This upright shaft passes a spring's throw down to an indexing crank in a switch drive. Heights count from the top of the drive's base plate. Two 6004 bearings guide it, from -12.7 to -0.7 mm and from 38 to 50 mm. The indexing crank, bored 20 mm, must be fixed from -29 to -13.7 mm, and a dog of the same bore from 50 to 73 mm, both at the same heading. Above, from 74.1 to 94.1 mm, a spring-loaded arm swings freely on a 20 mm plain bush and must be kept from rising. The torque is 25 Nm in jerks, and the spring pulls sideways on the arm with up to 1,000 N at 109 mm. It runs in oil, 300 a year.

All the bores are 20 mm, so one straight turned shaft serves, 127 mm long. Its top is eased to 19.94 mm, which lets the bush run freely, and a groove above the arm takes a circlip.

Crank and dog are each fixed by a 6 mm cross pin, at -21 and 58 mm. With both holes drilled at the same heading, the two parts need no setting, but either pin also goes in with its part half a turn out, and the crank would then index at the wrong moment. So both end faces of the shaft, the crank and the dog must each be punch-marked toward the same end of the pin holes, and the marks lined up before the pins go in. 25 Nm puts 25 / 0.02 = 1,250 N on each shear face of a pin, 44 MPa.

Bending decides the steel. At the upper pin hole the spring's pull acts 51 mm away: 51 Nm. The hole cuts the section modulus from 785 to about 385 mm³, so the nominal stress is some 130 MPa, before the hole's own concentration, and it comes with every change. 42CrMo4 gives margin against fatigue there; a plain steel would leave less. The ends are chamfered to start the bearings.

CAD program (build123d, mm):

```python
"""Crank shaft."""

from build123d import *

CUT = Mode.SUBTRACT
GENEVA_Z = -43
GENEVA_T = 12
GENEVA_PIN_Z = -21
DOG_PIN_Z = 58
DRUM_TOP = 73
ARM_Z0 = 74.1
ARM_Z1 = 94.1


def polar(r, angle, z=0):
    return Rot(0, 0, angle) * Pos(r, 0, z)


def radial(r, angle, z=0):
    """A place whose z points away from the axis and whose x points down."""
    return polar(r, angle, z) * Rot(0, 90, 0)


def outline(points):
    """A polygon; a third number rounds that corner."""
    with BuildSketch() as sketch:
        Polygon(*[p[:2] for p in points], align=None)
        for u, v, radius in [p for p in points if len(p) == 3]:
            fillet(sketch.vertices().sort_by_distance((u, v, 0))[0], radius)
    return sketch.sketch


def turned(points, mode=Mode.ADD, at=Pos()):
    """Revolves a section of (r, z) about the z axis of a place."""
    revolve(at * (Plane.XZ * outline(points)), Axis.Z.located(at), mode=mode)


def sunk(places, points):
    tool = Solid.revolve((Plane.XZ * outline(points)).face(), 360, Axis.Z)
    add([place * tool for place in places], mode=CUT)


def drilled(places, d, depth, point=False):
    sunk(places, [(0, 0), (d / 2, 0), (d / 2, -depth), (0, -depth - 0.3 * d * point)])


def groove(r, root, z0, z1):
    return [(r, z0), (root, z0), (root, z1), (r, z1)]


def crank_shaft_blank():
    foot, clip = GENEVA_Z + GENEVA_T + 2, ARM_Z1 + 0.2
    with BuildPart() as p:
        turned([(0, foot), (9.5, foot), (10, foot + 1), (10, DRUM_TOP), (9.97, ARM_Z0), *groove(9.97, 9.5, clip, clip + 1.3), (9.97, clip + 2.8), (9.5, clip + 3.3), (0, clip + 3.3)])
    return p.part


with BuildPart() as p:
    add(crank_shaft_blank())
    drilled([radial(10, 90, z) for z in (GENEVA_PIN_Z, DOG_PIN_Z)], 6, 20)

result = p.part
```
